- Covers a service opening in the front of a robot's tower, and carries loudspeaker and volume control.
- Datum: the opening's centre, on the tower's flat front. The opening is 204 wide and 214 high.
- M4 nuts are fixed in the tower at (±101, ±120).
- Two fastener heads in the tower's face, at (±66, -117), should be hidden as well.
- Loudspeaker: 104 mm square, 280 g, cone 96 across, four holes on an 87 mm square.
- Volume control: body 16.5 across, M7 bush, 20 mm knob; within reach of a standing nurse.
- Speech must come through clearly, but no finger or pen may reach the cone easily.
- Wiped with a damp cloth; seen by every patient.
- 15 a year.

Everything here lies in one plane, so the panel is a single laser-cut sheet with no bends. I use 1.9 mm 5052, powder-coated. It is 240 x 266 mm, enough to cover the opening, its nuts and the two fastener heads.

The grille is cut in the same pass, so its only extra part is the mesh behind it. It has 83 holes of 5 mm, one in the middle and five rings 9 mm apart, out to a radius of 45. They open 83 × 19.6 = 1,630 mm², a good fifth of the cone. A finger doesn't fit through 5 mm, though a thin pen would, and so would the tip of any ballpoint. On pens, then, the holes alone would miss the brief. So a 104 mm square of stainless steel mesh, with 1 mm openings and 0.4 mm wire, lies between panel and loudspeaker and stops them; the loudspeaker's four screws hold it, through 4.5 mm holes in its corners. The mesh is (1 / 1.4)² = 51% open, which leaves 830 mm² for the sound, about a ninth of the cone, so listen to speech through the first panel before the other 14 are cut. Between the rings 4 mm of metal remains, which keeps the sheet stiff.

The loudspeaker sits 40 mm below the centre. The volume control goes beside its lower corner, at (-86, -88), where its body still clears the opening's edge. Its hole is 7.5 mm, the other fixing holes 4.5 mm.

The model, in build123d:

```python
"""Speaker panel."""

from build123d import *

SIDES = (1, -1)
CLEAR = {2.5: 2.9, 3: 3.4, 4: 4.5, 5: 5.5, 6: 6.6, 8: 9}
TOWER_T = 1.9
SPEAKER_PANEL = (240, 266)
SPEAKER_PANEL_SCREWS = (202, 240)
GRILLE_Y, GRILLE_RINGS, GRILLE_STEP, GRILLE_HOLE, SPEAKER_SCREWS = -40, (6, 12, 16, 20, 28), 9, 5, 87
VOLUME_AT = (-86, -88)


def corners(width, height, x=0, y=0):
    return [(x + a * width / 2, y + b * height / 2) for a in SIDES for b in SIDES]


with BuildPart() as panel:
    with BuildSketch():
        RectangleRounded(*SPEAKER_PANEL, 3)
        with Locations(*corners(*SPEAKER_PANEL_SCREWS), *corners(SPEAKER_SCREWS, SPEAKER_SCREWS, 0, GRILLE_Y)):
            Circle(CLEAR[4] / 2, mode=Mode.SUBTRACT)
        with Locations(VOLUME_AT):
            Circle(7.5 / 2, mode=Mode.SUBTRACT)
        with Locations((0, GRILLE_Y)):  # the grille; a steel mesh behind it keeps pens off the cone
            Circle(GRILLE_HOLE / 2, mode=Mode.SUBTRACT)
            for ring, count in enumerate(GRILLE_RINGS, 1):
                with PolarLocations(ring * GRILLE_STEP, count, 90):
                    Circle(GRILLE_HOLE / 2, mode=Mode.SUBTRACT)
    extrude(amount=TOWER_T)

result = panel.part
```
